- Carries one driven wheel of a powered wheelchair and takes its torque from a gear.
- Datum: the frame's outer face; outward positive.
- Bearings 6206 (30 × 62 × 16) at -4 to 12 and 66 to 82; gear hub between them, 30 mm bore, key 8 × 7 × 50.
- Locknut M30 × 1.5, 10.7 long, inboard of the bearings.
- Encoder ring, 15 mm bore, 18 long, from -17 inward.
- Shaft seal 40 × 62 × 7 from 84; its housing ends at 92.
- Wheel hub: seats at 106 with a 40 mm pilot bore and four M10 bolts on 62; an 88 mm bore surrounds the joint.
- Loads: 280 N m torque; 2.1 kN up at 83; 1,050 N sideways at the tread, 300 mm out.
- Mud; 100 a year.

Sideways load rules this shaft. At the outer bearing the moment is 1,050 × 0.3 + 2,100 × 0.009 = 334 N m. On 30 mm that bends at 126 MPa. With 53 MPa of shear from the torque, the combined stress is about 156 MPa. Pre-hardened 42CrMo4 yields only at several times that, so for strength it needs no heat treatment after turning. The seal's journal does need it.

The shaft is turned from one bar, flange included, so there is no joint between the wheel's flange and the gear's seat. A shoulder at 82 takes the clamping. The locknut draws both inner rings and the gear's hub against it as one stack. The shoulder's inner corner has a radius of 0.8 mm. The bending there, 120 MPa, reverses with every turn, and a sharp corner would raise it about threefold, to 360 MPa, near the steel's fatigue limit. The radius brings the peak down to about 260 MPa. The bearing's own corner clears a radius of 1 mm.

The bearing seat is ground to 30.01 mm for a press fit, and the 40 mm journal is ground for the seal's lip. Pre-hardened steel has only about 30 HRC, and in mud the lip would wear a groove into it and leak. So the journal is induction-hardened to 55 HRC before it is ground. Only the band under the seal is hardened, from 84 to 92 and about 1 mm deep, which keeps the edge of the hard skin, a weak place in fatigue, away from the shoulder's radius. The keyway is 4 mm deep.

The flange is 84 mm across, inside the hub's 88 mm bore, and 12 mm thick for the M10 threads. It starts 2 mm clear of the housing. A 6 mm pilot centres the wheel.

The part in build123d (millimetres):

```python
"""Wheel shaft."""

import math
from build123d import *

HUB_PILOT, HUB_PCD = 40, 62
DRIVE_T = 12
SHAFT_D = 30
BEARING_W = 16
BEARING_Z = (-4, 66)
SHAFT_SEAT = SHAFT_D + 0.01
SHOULDER_R = 0.8  # in the shoulder's inner corner; the bearing clears 1
JOURNAL_D = 40  # induction-hardened to 55 HRC under the seal, then ground
FLANGE_D, FLANGE_Z, PILOT_H, TAIL_D, TAIL_LONG = 84, (94, 106), 6, 15, 18
TAIL_Z = -17
GEAR_KEY = (8, 7, 50, 4)
UP = (Align.CENTER, Align.CENTER, Align.MIN)


def sin(degrees):
    return math.sin(math.radians(degrees))


def cos(degrees):
    return math.cos(math.radians(degrees))


def polar(r, degrees, start=(0, 0)):
    return (start[0] + r * cos(degrees), start[1] + r * sin(degrees))


def ring_of(r, count, first=0):
    return [polar(r, first + k * 360 / count) for k in range(count)]


def outline(points, radius=0):
    """A closed polygon with rounded corners."""
    if sum(a[0] * b[1] - a[1] * b[0] for a, b in zip(points, [*points[1:], points[0]])) < 0:
        points = points[::-1]
    with BuildSketch() as flat:
        Polygon(*points, align=None)
        if radius:
            fillet(flat.vertices(), radius)
    return flat.sketch


def turned(profile):
    """A piece of revolution about Z from (diameter, z) corners."""
    with BuildPart() as piece:
        with BuildSketch(Plane.XZ):
            add(outline([(d / 2, z) for d, z in profile]))
        revolve(axis=Axis.Z)
    return piece.part


def solid(profile):
    """A turned piece without a bore."""
    return turned([(0, profile[0][1]), *profile, (0, profile[-1][1])])


def keyway(key):
    """The room that a key takes in a shaft along Z, whose surface lies at x = 0."""
    with BuildPart() as room:
        with BuildSketch(Plane.YZ.offset(-key[3])):
            SlotOverall(key[2], key[0], rotation=90)
        extrude(amount=key[1])
    return room.part


def wheel_shaft_profile():
    tail, shoulder, top, pilot = TAIL_Z - TAIL_LONG, BEARING_Z[1] + BEARING_W, FLANGE_Z[1] + PILOT_H, HUB_PILOT - 0.04
    return [(TAIL_D - 1, tail), (TAIL_D, tail + 0.5), (TAIL_D, TAIL_Z), (SHAFT_D - 2, TAIL_Z), (SHAFT_SEAT, TAIL_Z + 1),
            (SHAFT_SEAT, shoulder),
            (JOURNAL_D - 1, shoulder), (JOURNAL_D, shoulder + 1.5), (JOURNAL_D, FLANGE_Z[0]), (FLANGE_D - 2, FLANGE_Z[0]),
            (FLANGE_D, FLANGE_Z[0] + 1),
            (FLANGE_D, FLANGE_Z[1] - 1), (FLANGE_D - 2, FLANGE_Z[1]), (pilot, FLANGE_Z[1]), (pilot, top - 1), (pilot - 2, top)]


HUB_BOLTS = ring_of(HUB_PCD / 2, 4, 45)
GEAR_KEY_Z = (DRIVE_T + BEARING_Z[1]) / 2

with BuildPart() as shaft:
    add(solid(wheel_shaft_profile()))
    shoulder = BEARING_Z[1] + BEARING_W
    fillet([e for e in shaft.edges().filter_by(GeomType.CIRCLE)
            if abs(e.arc_center.Z - shoulder) < 0.1 and e.radius < SHAFT_D / 2 + 1], SHOULDER_R)
    with Locations((SHAFT_D / 2, 0, GEAR_KEY_Z)):
        add(keyway(GEAR_KEY), mode=Mode.SUBTRACT)
    with Locations(*[(x, y, FLANGE_Z[0]) for x, y in HUB_BOLTS]):
        Cylinder(5, FLANGE_Z[1] - FLANGE_Z[0], align=UP, mode=Mode.SUBTRACT)

result = shaft.part
```
